A chromed piston rod, 25 mm across, slides out of the front of an air cylinder through a rubber U-cup seal. This part keeps the seal in its pocket but can be taken off to change it.

- The pocket is 35 mm across and 11 mm deep, measured from the floor of a wider recess. The seal is 7 mm high and needs about 1 mm of end room.
- The recess is 70 mm across. Another part closes it 12 mm above the floor, so everything, screw heads included, must fit under that.
- Four M5 threads lie in the floor, on a 51 mm circle.
- Air at up to 7 bar pushes the seal outward.
- The rod moves at 60 mm/s and is guided elsewhere. Should it ever touch this part, it mustn't be scratched.
- Oil mist is present. 40 a year.

The seal pushes outward with 471 mm² x 0.7 MPa = 330 N, or 82 N for each of four M5 screws, so room and the rod's surface decide the shape.

A 3 mm nose enters the pocket. It leaves 8 mm of depth for the 7 mm seal, which gives the 1 mm of end room. The nose is 0.04 mm smaller than the pocket and thereby centres the follower. Its 25.5 mm bore stands 0.25 mm clear of the rod all round: the seal's heel is well backed, and the rod runs free.

The flange is 64 mm across and 6 mm thick. With screw heads of 5 mm, it fills 11 of the 12 mm available.

I turn it from a slice of brass C360. Brass is softer than the chrome and wouldn't score the rod if they touched.

The model, in CadQuery:

```python
"""Seal follower. z = 0 on the cylinder body."""

import cadquery as cq

EDGE = 0.5  # broken edge
SLIP = 0.04  # play of spigots and sliding fits, off the shaft
CLEAR = {4: 4.5, 5: 5.5, 6: 6.6, 8: 9, 10: 11, 12: 13.5}
FOLLOWER_SCREW = (5, 16)
ROD_SEAL = (25, 35, 7)
FOLLOWER_D, FOLLOWER_T, FOLLOWER_NOSE, FOLLOWER_CIRCLE, FOLLOWER_SCREWS, ROD_CLEAR_D = 64, 6, 3, 51, 4, 25.5


follower = (
    cq.Workplane("XY")
    .circle(FOLLOWER_D / 2)
    .extrude(FOLLOWER_T)
    .edges("%CIRCLE")
    .chamfer(EDGE)
    .faces("<Z")
    .workplane()
    .circle((ROD_SEAL[1] - SLIP) / 2)
    .extrude(FOLLOWER_NOSE)
    .faces(">Z")
    .workplane()
    .hole(ROD_CLEAR_D)
    .faces(">Z")
    .edges(cq.selectors.RadiusNthSelector(0))
    .chamfer(EDGE)
    .faces(">Z")
    .workplane(origin=(0, 0, FOLLOWER_T))
    .polarArray(FOLLOWER_CIRCLE / 2, 0, 360, FOLLOWER_SCREWS)
    .hole(CLEAR[FOLLOWER_SCREW[0]])
)

result = follower
```
